- Links shoulder and elbow of a palletizing robot. Datum: shoulder axis and arm mid-plane, left positive.
- Shoulder, left: 250 mm reducer output facing +165 mm, twelve M16 bolts on a 190 mm circle, oil behind.
- Shoulder, right: 120 × 180 × 28 mm bearing from −114 to −86 mm; the elbow's crank runs inside it.
- Elbow, 1,280 mm up: an axle with 85 mm seats carries a 140 mm wide hub of 72 mm radius. Its flange is screwed to the left cheek at +125 mm, with four M8 on a 104 mm circle.
- Travel −42° to +85° from upright, ended by elastic blocks 140 mm ahead and behind. Their tops lie 155 mm below the axis, from +114 to +184 mm.
- Angle between this arm and the upper arm 20° to 160°, ended by two more elastic blocks, 100 × 120 × 42 mm, 220 mm from the elbow. One is screwed into the fork; the other, under the upper arm's tail, meets a pad on this arm's back.
- A rod, 88 mm deep, runs parallel behind the arm; its centreline comes within 129 mm.
- A 32 mm cable sleeve passes inside. Its holder hangs under a shelf 150 mm up, on two M5 screws 68 mm apart.
- Loads: 12 kN m at the shoulder; 13.7 kN on the axle at +272 mm, towards the shoulder.
- 400 a year.

The pull on the axle, 272 mm off the mid-plane, bends the arm sideways with 13.7 × 0.272 = 3.7 kN m while the drive bends it fore and aft, so a closed box suits both. Ductile iron, sand cast round one core, gives that box with 18 mm walls and room for the cable sleeve. It is about 220 × 270 mm at the foot and shallower towards the elbow. Under 12 kN m the box carries about 10 MPa just above the foot, and the pull on the axle adds about 4 MPa, so stiffness governs.

The back is nearly flat and at most 82 mm behind the axis, which clears the rod at its closest. The fork has a 150 mm gap, 5 mm clear on each side of the hub, and cheeks 50 mm thick for the 85 mm seats.

At the hub, the bolts come through the reducer from its oil side, so oil can creep along them into the threads. These are blind, and O-rings in grooves inside and outside the bolt circle keep the oil from leaving by the joint. Two cast lobes with flat faces meet the elastic blocks 0.5° past the travel. All seats are milled from the two sides.

The part in build123d (millimetres):

```python
"""Lower arm."""

import functools
import math
from collections import namedtuple
from build123d import *

SHOULDER_UP = 815
LOWER_ARM = 1280
LEAN_RANGE = (-42, 85)
FOLD_RANGE = (20, 160)  # between the two arms
DRAFT = 1.2
STOCK = 4
LEAD_IN = 0.8
TIGHT = 0.03
PITCH = {3: 0.5, 4: 0.7, 5: 0.8, 6: 1, 8: 1.25, 10: 1.5, 12: 1.75, 16: 2, 20: 2.5, 24: 3}
DRILL_POINT, PAD_CORNER = 140, 10
GROOVE_WIDE = 4.2
GROOVE_DEEP = 2.3
UP = (0, 0, 1)
DOWN = (0, 0, -1)
LEFT = (0, 1, 0)
RIGHT = (0, -1, 0)
SIDES = ((1, LEFT), (-1, RIGHT))


def seat(at, up):
    """The plane through a point with its Z along up."""
    return Plane(origin=at, x_dir=(0, 1, 0) if abs(up[0]) > 1e-6 else (1, 0, 0), z_dir=up)


def on(at, up, lift=0):
    return seat(at, up).location * Pos(0, 0, lift)


def spots(at, up, pattern):
    return [tuple(seat(at, up).from_local_coords(p)) for p in pattern]


def polar(radius, angle):
    return radius * math.cos(math.radians(angle)), radius * math.sin(math.radians(angle))


def turn_of(u, v, angle):
    return polar(math.hypot(u, v), math.degrees(math.atan2(v, u)) + angle)


def circle_of(pcd, count, start=None):
    return [polar(pcd / 2, (180 / count if start is None else start) + 360 * k / count) for k in range(count)]


def grid(dx, dy, nx=2, ny=2, centre=(0, 0)):
    return [(centre[0] + dx * (i - (nx - 1) / 2), centre[1] + dy * (j - (ny - 1) / 2)) for i in range(nx) for j in range(ny)]


Cut = namedtuple("Cut", "kind name places up d depth inner pitch cast", defaults=(0, 0, False))


def faced(name, at, up, d, inner=0, high=STOCK):
    """A round face: what stands up to high above it is taken off. inner: the opening in its middle."""
    return Cut("face", name, [at], up, d, high, inner)


def bored(name, at, up, d, depth, cored=0, pattern=((0, 0),), cast=False):
    """A flat-bottomed bore with a lead-in. cored: the hole that is there before. cast: it is cast with stock on its wall and floor."""
    return Cut("bore", name, spots(at, up, pattern), up, d, depth, cored, cast=cast)


def grooved(name, at, up, ring):
    """The face groove of an O-ring of that bore."""
    return Cut("groove", name, [at], up, ring + 2 * GROOVE_WIDE, GROOVE_DEEP, ring)


def drilled(name, at, up, d, depth, pattern=((0, 0),)):
    return Cut("drill", name, spots(at, up, pattern), up, d, depth)


def reamed(name, at, up, d, depth, pattern=((0, 0),)):
    return Cut("ream", name, spots(at, up, pattern), up, d, depth)


def clamping(at, up, depth, pattern, d=9):
    """Through holes by which a casting is screwed to the mill's table"""
    return drilled("clamping holes", at, up, d, depth, pattern)


def tapped(name, at, up, d, depth, pattern=((0, 0),), pitch=None):
    return Cut("tap", name, spots(at, up, pattern), up, d, depth, 0, pitch or PITCH[d])


def gauge_hole(at, up, depth):
    """One of two holes across a joint: a gauge goes into both only at the angle from which the controller counts"""
    return reamed("gauge hole", at, up, 8, depth)


def point_of(d):
    return d / 2 / math.tan(math.radians(DRILL_POINT / 2))


def core_hole(cut):
    """Diameter and depth of the hole that is drilled for a tap."""
    return round((cut.d - cut.pitch) * 20) / 20, cut.depth + 2 * cut.pitch


def half_section(points):
    """A sketch on the XZ plane through (radius, z) corners, to revolve about Z."""
    return Face(Wire.make_polygon([(r, 0, z) for r, z in points]))


def cutter(cut):
    """What one machined feature takes away, about its own place."""
    if cut.kind == "pad":
        return prism(corners(-cut.d[0] / 2, cut.d[0] / 2, -cut.d[1] / 2, cut.d[1] / 2, PAD_CORNER), 0, cut.depth + 1, plan=True)
    r, inner, deep = cut.d / 2, cut.inner / 2, cut.depth
    if cut.kind == "face":
        points = [(0, 0), (r, 0), (r, deep + 1), (0, deep + 1)]
    elif cut.kind == "spigot":
        points = [(inner, 0), (r, 0), (r, deep + 1), (inner - LEAD_IN - 1, deep + 1), (inner, deep - LEAD_IN)]
    elif cut.kind == "bore":
        points = [(0, -deep), (r, -deep), (r, -LEAD_IN), (r + LEAD_IN, 0), (0, 0)]
    elif cut.kind == "groove":
        points = [(inner, -deep), (r, -deep), (r, 0), (inner, 0)]
    elif cut.kind in ("drill", "ream"):
        points = [(0, -deep - point_of(cut.d)), (r, -deep), (r, 1), (0, 1)]
    else:
        core, hole = core_hole(cut)
        points = [(0, -hole - point_of(core)), (core / 2, -hole), (core / 2, -deep), (r, -deep), (r, 1), (0, 1)]
    return Solid.revolve(half_section(points), 360, Axis.Z)


def machine(cuts):
    """Takes a list of machined features out of the part that is being built."""
    for kinds in (("face", "pad", "spigot"), ("bore", "groove"), ("drill", "ream", "tap")):
        tools = [on(at, cut.up) * cutter(cut) for cut in cuts if cut.kind in kinds for at in cut.places]
        if tools:
            add(tools, mode=Mode.SUBTRACT, clean=False)


def belt(circles, level, inset=0, plan=False):
    """The outline that runs anticlockwise round (u, v, radius) circles; a negative radius is a hollow.
    It lies in the side view at y = level, or in the plan at z = level."""
    circles = [(u, v, r - inset) for u, v, r in circles]

    def point(circle, angle):
        u, v = circle[0] + circle[2] * math.cos(angle), circle[1] + circle[2] * math.sin(angle)
        return (u, v, level) if plan else (u, level, v)

    if len(circles) == 1:
        return Wire([Edge.make_circle(circles[0][2], seat(point((*circles[0][:2], 0), 0), UP if plan else RIGHT))])
    pairs = list(zip(circles, circles[1:] + circles[:1]))
    normals = [math.atan2(b[1] - a[1], b[0] - a[0]) - math.acos((a[2] - b[2]) / math.dist(a[:2], b[:2])) for a, b in pairs]
    edges = []
    for k, (a, b) in enumerate(pairs):
        turn = (normals[k] - normals[k - 1]) % math.tau - (math.tau if a[2] < 0 else 0)
        edges.append(Edge.make_three_point_arc(*(point(a, normals[k - 1] + turn * f) for f in (0, 0.5, 1))))
        edges.append(Edge.make_line(point(a, normals[k]), point(b, normals[k])))
    return Wire(edges)


def corners(u0, u1, v0, v1, r):
    return [(u0 + r, v0 + r, r), (u1 - r, v0 + r, r), (u1 - r, v1 - r, r), (u0 + r, v1 - r, r)]


def slab(circles, lo, hi, widest=0, edge=0, plan=False, draft=DRAFT):
    """A body of that outline from lo to hi, drafted away from its widest level, with its free ends rounded."""
    widest = min(max(widest, lo), hi)
    levels = sorted({lo, widest, hi})
    solid = Solid.make_loft([belt(circles, v, abs(v - widest) * math.tan(math.radians(draft)), plan) for v in levels], ruled=True)
    rims = [e for v in levels if v != widest for e in solid.edges().filter_by_position(Axis.Z if plan else Axis.Y, v - 0.01, v + 0.01)]
    return solid.fillet(edge, rims) if edge else solid


def oversize(circles, by=0.3):
    return [(u, v, r + by) for u, v, r in circles]


def prism(circles, lo, hi, plan=False):
    return Solid.extrude(Face(belt(circles, lo, plan=plan)), Vector(UP if plan else LEFT) * (hi - lo))


def even(rows, count):
    """Rows at even steps, on curves that pass through the given ones without overshooting them."""
    rates = [[(v - u) / (b[0] - a[0]) for u, v in zip(a, b)] for a, b in zip(rows, rows[1:])]
    slopes = [rates[0], *([2 * p * q / (p + q) if p * q > 0 else 0 for p, q in zip(a, b)] for a, b in zip(rates, rates[1:])), rates[-1]]
    for i in range(count):
        s = rows[0][0] + i * (rows[-1][0] - rows[0][0]) / (count - 1)
        k = max(j for j in range(len(rows) - 1) if rows[j][0] <= s)
        h = rows[k + 1][0] - rows[k][0]
        t = (s - rows[k][0]) / h
        yield [(1 + 2 * t) * (1 - t) ** 2 * a + t * (1 - t) ** 2 * h * p + t * t * (3 - 2 * t) * b + t * t * (t - 1) * h * q
               for a, b, p, q in zip(rows[k], rows[k + 1], slopes[k], slopes[k + 1])]


def limb(rows, corner, roofs, wall=0, upright=False, count=24):
    """An arm lofted along X (or Z) through rows (station, low, high, half width): flat sides, round corners, and a low and a high face
    that fall away by their roof angles from a ridge on the parting. With wall: the room inside it."""
    sections = []
    for s, low, high, half in even(rows, count):
        r, half, edges = corner - wall, half - wall, []
        place = (lambda v, y: (v, y, s)) if upright else (lambda v, y: (s, y, v))
        for side in (1, -1):
            eaves = []
            for ridge, way, roof in ((high - wall, 1, roofs[1]), (low + wall, -1, roofs[0])):
                cos, sin = polar(1, roof)
                drop = ((half - r) * sin + r) / cos
                arc = [place(ridge - way * (drop - dv), side * (half - r + dy)) for dv, dy in (polar(r, a) for a in (roof, 45 + roof / 2, 90))]
                edges += [Edge.make_line(place(ridge, 0), arc[0]), Edge.make_three_point_arc(*arc)]
                eaves.append(arc[-1])
            edges.append(Edge.make_line(*eaves))
        sections.append(Wire(edges))
    return Solid.make_loft(sections)


def between(rows, start, end):
    """The part of an arm's rows between two stations."""
    fine = list(even(rows, round((rows[-1][0] - rows[0][0]) / 10) + 1))
    return [row for row in fine if start - 1 <= row[0] <= end + 1]


Reducer = namedtuple("Reducer", "output bore long body gap flange flange_from flange_to case_pcd case_screws case_screw out_pcd out_screws out_screw")
ARM_REDUCER = Reducer(250, 50, 125, 290, 15, 350, 80, 110, 322, 16, 12, 190, 12, 16)


def output_screws(reducer):
    return circle_of(reducer.out_pcd, reducer.out_screws)


CHEEK_IN = 190
LEDGE = 590
HUB_FACE, HUB_RECESS = 170, 5
OUTPUT_Y = HUB_FACE - HUB_RECESS
Buffer = namedtuple("Buffer", "long wide high out")  # out: from its joint's axis to its middle
SHOULDER_BUFFER = Buffer(100, 70, 70, 140)
ARM_BUFFER = Buffer(100, 120, 42, 220)
BUFFER_TAIL = 24
STOP_GAP = 0.5
LOBE, LOBE_AT, LOBE_CORNER = 28, (10, 44), 8  # from the middle of its buffer's top
SHOULDER_GAUGE = (70, 245)
LOBE_END = CHEEK_IN - 8


def buffer_pattern(buffer):
    return grid(0, buffer.wide - 30, 1, 2, (-(buffer.long + BUFFER_TAIL) / 2, 0))


def buffer_holes(buffer, place):
    return Cut("tap", "buffer screws", [tuple((place * Pos(p)).position) for p in buffer_pattern(buffer)], tuple(Plane(place).z_dir), 6, 12, 0, PITCH[6])


def stop_lobes(limits, buffer):
    """The outlines of a hub's two lobes, each with its large circle first. A lobe's flat meets its buffer just past the end of the range."""
    top = LEDGE + buffer.high - SHOULDER_UP
    heel, toe = ((buffer.out + way * (buffer.long / 2 - 3), top + LOBE_CORNER, LOBE_CORNER) for way in (-1, 1))
    return [[(*turn_of(way * x, z, limit + way * STOP_GAP), r) for x, z, r in ((buffer.out + LOBE_AT[0], top + LOBE_AT[1], LOBE), *(heel, toe)[::way])]
            for way, limit in ((1, limits[1]), (-1, limits[0]))]


def lobe_middles(lobes):
    return [lobe[0][:2] for lobe in lobes]


def lobe_bodies(lobes, lo, hi):
    return [slab(oversize(lobe, 0.5), lo, hi, edge=3) for lobe in lobes]


SHOULDER_LOBES = stop_lobes(LEAN_RANGE, SHOULDER_BUFFER)
LOWER_ROWS = [(-20, -82, 188, 110), (200, -73, 210, 112), (550, -65, 196, 108), (900, -64, 170, 106), (1080, -63, 138, 113), (1200, -60, 102, 121), (LOWER_ARM, -56, 72, 121)]
LOWER_SECTION = dict(corner=32, roofs=(2, 12), upright=True)  # the flat back clears the parallel rod while an arm buffer is squeezed
LOWER_WALL, FORK_IN, FORK_OUT, FORK_R, FORK_DEEP, JOURNAL_D = 18, 75, 125, 78, 150, 85
FOOT_RIGHT, FOOT_LEFT, EAR_FACE = -76, 104, -114
STEADY_BEARING = (120, 180, 28)  # 6024, between crank and lower arm
HUB_RINGS = (150, 220)  # O-rings inside and outside the reducer's through bolts
HUB_BOLTS = tapped("reducer bolts", (0, OUTPUT_Y, 0), LEFT, 16, 30, output_screws(ARM_REDUCER))
AXLE_PATTERN = circle_of(104, 4)
AXLE_SCREWS = tapped("axle screws", (0, FORK_OUT, LOWER_ARM), LEFT, 8, 18, AXLE_PATTERN)
LOWER_ARM_CLAMPS = [*(clamping((0, s * 114, 0), up, 40, [(x, -s * z) for x, z in ((-25, 400), (130, 400), (-20, 1060), (50, 1060))]) for s, up in SIDES),
                    clamping((0, LOBE_END, 0), LEFT, 82, [(x, -z) for x, z in lobe_middles(SHOULDER_LOBES)[1:]])]
LOWER_ARM_GATE = (lobe_middles(SHOULDER_LOBES)[0][0], LOBE_END, lobe_middles(SHOULDER_LOBES)[0][1])
FORK_FLOOR = LOWER_ARM - FORK_DEEP
FORK_WAY = corners(-32, 44, -46, 46, 24)
HARNESS_WAY = 44
HOLDER_SCREWS = 68
SHELF_AT = (0, 0, 150)
SHELF_THICK = 16
LOWER_HOLDER_SCREWS = tapped("sleeve holder screws", SHELF_AT, DOWN, 5, 10, grid(0, HOLDER_SCREWS, 1, 2))
KEEL_FLAT, BACK_PAD, STOP_WALL = 68, -76, 32
FOLDED, SPREAD = (Pos(0, 0, LOWER_ARM) * Rot(0, 90 - angle, 0) for angle in (FOLD_RANGE[0] - STOP_GAP, FOLD_RANGE[1] + STOP_GAP))  # the upper arm as it meets the blocks between the two arms
FORK_BUFFER = FOLDED * Pos(ARM_BUFFER.out, 0, KEEL_FLAT - ARM_BUFFER.high) * Rot(0, 0, 180)
TAIL_BUFFER = SPREAD.inverse() * Pos(BACK_PAD - ARM_BUFFER.high, 0, LOWER_ARM - ARM_BUFFER.out) * Rot(0, 90, 0) * Rot(0, 0, 180)
FORK_BUFFER_HOLES, TAIL_BUFFER_HOLES = (buffer_holes(ARM_BUFFER, place) for place in (FORK_BUFFER, TAIL_BUFFER))
SEAT_FROM, SEAT_TO = -ARM_BUFFER.long / 2 - BUFFER_TAIL - 8, ARM_BUFFER.long / 2 + 8
BUFFER_ANVIL = corners(-SEAT_TO, SEAT_TO, ARM_BUFFER.high, ARM_BUFFER.high + STOP_WALL + 6, 6)
BUFFER_ROOM = [(SEAT_FROM, 10, 10), (SEAT_TO + 10, 10, 10), (SEAT_TO + 10, 60, 10), (SEAT_FROM - 120, 60, 10)]
LOWER_ARM_CUTS = [
    faced("lobe", LOWER_ARM_GATE, LEFT, 60),
    faced("hub", (0, HUB_FACE, 0), LEFT, 300, 110),
    bored("output seat", (0, HUB_FACE, 0), LEFT, ARM_REDUCER.output, HUB_RECESS, 110),
    *(grooved("O-ring groove", (0, OUTPUT_Y, 0), LEFT, ring) for ring in HUB_RINGS),
    faced("ear", (0, EAR_FACE, 0), RIGHT, 220, 160),
    bored("steady bearing seat", (0, EAR_FACE, 0), RIGHT, STEADY_BEARING[1] - TIGHT, STEADY_BEARING[2] + 1, 166),
    *(cut for s, up in SIDES for cut in (faced("fork", (0, s * FORK_OUT, LOWER_ARM), up, 140, JOURNAL_D - 2 * STOCK),
                                         bored("journal seat", (0, s * FORK_OUT, LOWER_ARM), up, JOURNAL_D, FORK_OUT - FORK_IN + 1, JOURNAL_D - 2 * STOCK))),
    gauge_hole((SHOULDER_GAUGE[0], HUB_FACE - 24, SHOULDER_GAUGE[1]), LEFT, 16), HUB_BOLTS, AXLE_SCREWS, FORK_BUFFER_HOLES, LOWER_HOLDER_SCREWS, *LOWER_ARM_CLAMPS]


def lower_hub():
    return [(0, 0, 172), (60, 190, 80), (*lobe_middles(SHOULDER_LOBES)[1], LOBE - 3)]


@functools.cache
def lower_arm_skin():
    with BuildPart() as skin:
        add(limb(LOWER_ROWS, **LOWER_SECTION))
        add(slab([(0, LOWER_ARM, FORK_R)], 2 - FORK_OUT, FORK_OUT - 2, edge=10))
        add(slab([(0, LOWER_ARM, 63)], -FORK_OUT - STOCK, FORK_OUT + STOCK))
        add(slab(lower_hub(), FOOT_LEFT, HUB_FACE - 24, edge=14))
        add(lobe_bodies(SHOULDER_LOBES, FOOT_LEFT, LOBE_END))
        add(slab([(0, 0, 144)], HUB_FACE - 30, HUB_FACE + STOCK))
        add(slab([(0, 0, 128)], EAR_FACE + 1, FOOT_RIGHT, edge=8))
        add(slab([(0, 0, 106)], EAR_FACE - STOCK, EAR_FACE + 10))
        add(SPREAD * TAIL_BUFFER * slab(BUFFER_ANVIL, -ARM_BUFFER.wide / 2 - 6, ARM_BUFFER.wide / 2 + 6, edge=3))
    return skin.part


@functools.cache
def lower_arm_rooms():
    """The hollow of the arm, the arch at its foot with the hub's holes, and the fork's gap with the buffer's seat."""
    with BuildPart() as hollow:
        add(limb(between(LOWER_ROWS, 20, FORK_FLOOR - 20), wall=LOWER_WALL, **LOWER_SECTION))
        add(prism([(0, 0, 112)], -120, FOOT_RIGHT), mode=Mode.SUBTRACT)
        add(prism(corners(-100, HARNESS_WAY / 2 + 14, SHELF_AT[2], SHELF_AT[2] + SHELF_THICK, 6), -120, 120), mode=Mode.SUBTRACT)
        add(prism([(*SHELF_AT[:2], HARNESS_WAY / 2)], SHELF_AT[2], SHELF_AT[2] + SHELF_THICK, plan=True))
        add(FORK_BUFFER * prism(oversize(BUFFER_ROOM, STOP_WALL), -120, 120), mode=Mode.SUBTRACT)
        add(prism(corners(BACK_PAD, BACK_PAD + STOP_WALL + 6, LOWER_ARM - ARM_BUFFER.out - SEAT_TO, FORK_FLOOR, 6), -120, 120), mode=Mode.SUBTRACT)
    with BuildPart() as foot:
        with BuildSketch(Plane.YZ), Locations(((FOOT_LEFT + FOOT_RIGHT) / 2, -60)):
            RectangleRounded(FOOT_LEFT - FOOT_RIGHT, 220, 60)
        extrude(amount=230, both=True)
        add(prism([(0, 0, 55)], 0, HUB_FACE + STOCK))
        add(prism([(0, 0, 132)], FOOT_LEFT - 20, HUB_FACE - 46).cut(prism(corners(-108, -74, 20, 140, 8), 0, HUB_FACE)))
        add(prism([(0, 0, 83)], EAR_FACE - STOCK, 0))
    with BuildPart() as fork:
        with BuildSketch(Plane.YZ), Locations((0, LOWER_ARM - 20)):
            RectangleRounded(2 * FORK_IN, 2 * FORK_DEEP - 40, 16)
        extrude(amount=150, both=True)
        add(prism([(0, LOWER_ARM, JOURNAL_D / 2 - STOCK)], -FORK_OUT - STOCK, FORK_OUT + STOCK))
        add(prism(FORK_WAY, FORK_FLOOR - 30, FORK_FLOOR + 30, plan=True))
        add(FORK_BUFFER * prism(BUFFER_ROOM, -FORK_IN, FORK_IN))
    return [hollow.part, foot.part, fork.part]


blank = lower_arm_skin()
cuts = LOWER_ARM_CUTS
rooms = lower_arm_rooms()

with BuildPart() as piece:
    add(blank, clean=False)
    for room in rooms:
        add(room, mode=Mode.SUBTRACT, clean=False)
    machine(cuts)

result = piece.part
```
